Five a year of this part keep the upper end of a 3D printer's hot end cool and guide the filament into it. It hangs under a 10 mm thick metal base with an M8 x 1.25 thread right through, and the base's underside is the datum. The feed gear's axis is 21 mm above the datum; the gear's radius is 5.4 mm, and the 1.75 mm filament leaves it straight down the thread's axis. From below, a heat break screws in by an M6 x 1 thread 7 mm long and brings about 5 W. A PTFE tube 4 mm across and 20 mm long must be held above it. A fan blows through a tunnel 22 mm wide, whose floor lies 14.3 to 15.5 mm below the datum; the part goes in from below through a 21.6 mm hole in that floor, and its foot, which stands out there, must take a spanner or socket.

The part is a radiator, a stud and a filament guide in one. It is turned from aluminium, which conducts well and keeps bore and threads in line.

Six fins, 21 mm across and 1 mm thick, stand 1.9 mm apart on a 10 mm core. With the core they offer the air about 3300 mm². At 50 W/m²K in the fan's air, 5 W warms them by roughly 30 K. The lowest fin lies in the tunnel's floor and nearly closes its hole. Below it a 14 mm hexagon takes the socket.

The M8 stud has a relief 2 mm long, so that the shoulder seats fully. Above it a 6.4 mm nose rises to 7 mm below the gear's axis. Its 5.7 mm funnel catches the filament's tip, but only its 2.2 mm neck, 10 mm below the axis, keeps the filament from bowing. Over those 10 mm a stiff filament of 2000 MPa, which yields at about 50 MPa, bears about 100 N before it gives way, a soft one of 30 MPa only about 3 N before it buckles. The guide therefore suits stiff filament; soft filament may buckle above it.

The tube's bore is 4.1 mm and ends in a step 9 mm above the datum. The heat break's end stands 11 mm below it, so the 20 mm tube is held between them.

The model, in build123d:

```python
"""Heat sink. Its origin is the shoulder under its stud; the guide tube lies between its nose and the heat break."""

import math
from build123d import *

FRONT, REAR, RIGHT, LEFT, UP, DOWN = (Vector(v) for v in ((1, 0, 0), (-1, 0, 0), (0, 1, 0), (0, -1, 0), (0, 0, 1), (0, 0, -1)))
CUT = Mode.SUBTRACT
SINK_D, SINK_L, SINK_CORE, SINK_FINS, SINK_FIN, SINK_STUD, SINK_STUD_L = 21, 18, 10, 6, 1, 8, 10
SINK_AF, SINK_HEX = 14, 2.5  # a socket tightens it from below
SINK_NOSE_D, SINK_NOSE_L, SINK_INLET, SINK_FUNNEL, FUNNEL_ANGLE = 6.4, 4, 2.2, 5.7, 60
SINK_GAP = (SINK_L - SINK_HEX - SINK_FINS * SINK_FIN) / (SINK_FINS - 1)
SINK_TAP = 8.5
SINK_RELIEF = (6.4, 2)
BREAK_UPPER = 7
LINER_BORE = 4.1
LINER_L = 20
LINER_TOP = BREAK_UPPER - SINK_L + LINER_L


def place(at, z=UP, x=None):
    """Puts a piece's origin at a point, with its z axis along z and its x axis along x."""
    return Plane(Vector(at), x_dir=x, z_dir=z).location


def boss(at, way, d, length, mode=Mode.ADD):
    with Locations(place(at, way)):
        Cylinder(d / 2, length, align=(Align.CENTER, Align.CENTER, Align.MIN), mode=mode)


def bore(at, way, d, depth, lead_in=0.0):
    boss(at, way, d, depth, CUT)
    if lead_in:
        with Locations(place(at, way)):
            Cone(d / 2 + lead_in, d / 2, lead_in, align=(Align.CENTER, Align.CENTER, Align.MIN), mode=CUT)


def hexagon(at, way, across_flats, depth, corner=None, mode=CUT):
    with BuildSketch(Plane(place(at, way, corner))) as face:
        RegularPolygon(across_flats / 2, 6, major_radius=False)
    extrude(face.sketch, amount=depth, dir=way, mode=mode)


def turned(corners, mode=Mode.ADD):
    """An outline of (radius, z) corners, revolved about z."""
    with BuildSketch(Plane.XZ) as face:
        Polygon(*corners, align=None)
    revolve(face.sketch, Axis.Z, mode=mode)


stud, nose, top, (relief_d, relief_l) = SINK_STUD / 2, SINK_NOSE_D / 2, SINK_STUD_L + SINK_NOSE_L, SINK_RELIEF
fins, funnel = SINK_HEX - SINK_L, (SINK_FUNNEL - SINK_INLET) / 2 / math.tan(math.radians(FUNNEL_ANGLE / 2))
with BuildPart() as sink:
    turned([(LINER_BORE / 2, fins), (SINK_D / 2, fins), (SINK_D / 2, 0), (relief_d / 2, 0), (relief_d / 2, relief_l), (stud, relief_l), (stud, SINK_STUD_L - stud + nose),
            (nose, SINK_STUD_L), (nose, top), (SINK_FUNNEL / 2, top), (SINK_INLET / 2, top - funnel),
            (SINK_INLET / 2, LINER_TOP + 0.3 * (LINER_BORE - SINK_INLET)), (LINER_BORE / 2, LINER_TOP)])
    hexagon((0, 0, fins), DOWN, SINK_AF, SINK_HEX, FRONT, Mode.ADD)
    for k in range(SINK_FINS - 1):
        z = fins + SINK_FIN + k * (SINK_FIN + SINK_GAP)
        turned([(SINK_CORE / 2, z), (SINK_D, z), (SINK_D, z + SINK_GAP), (SINK_CORE / 2, z + SINK_GAP)], CUT)
    bore((0, 0, -SINK_L), UP, 6, SINK_TAP)
    bore((0, 0, -SINK_L), UP, 5, SINK_TAP + 1.5)

result = sink.part
```
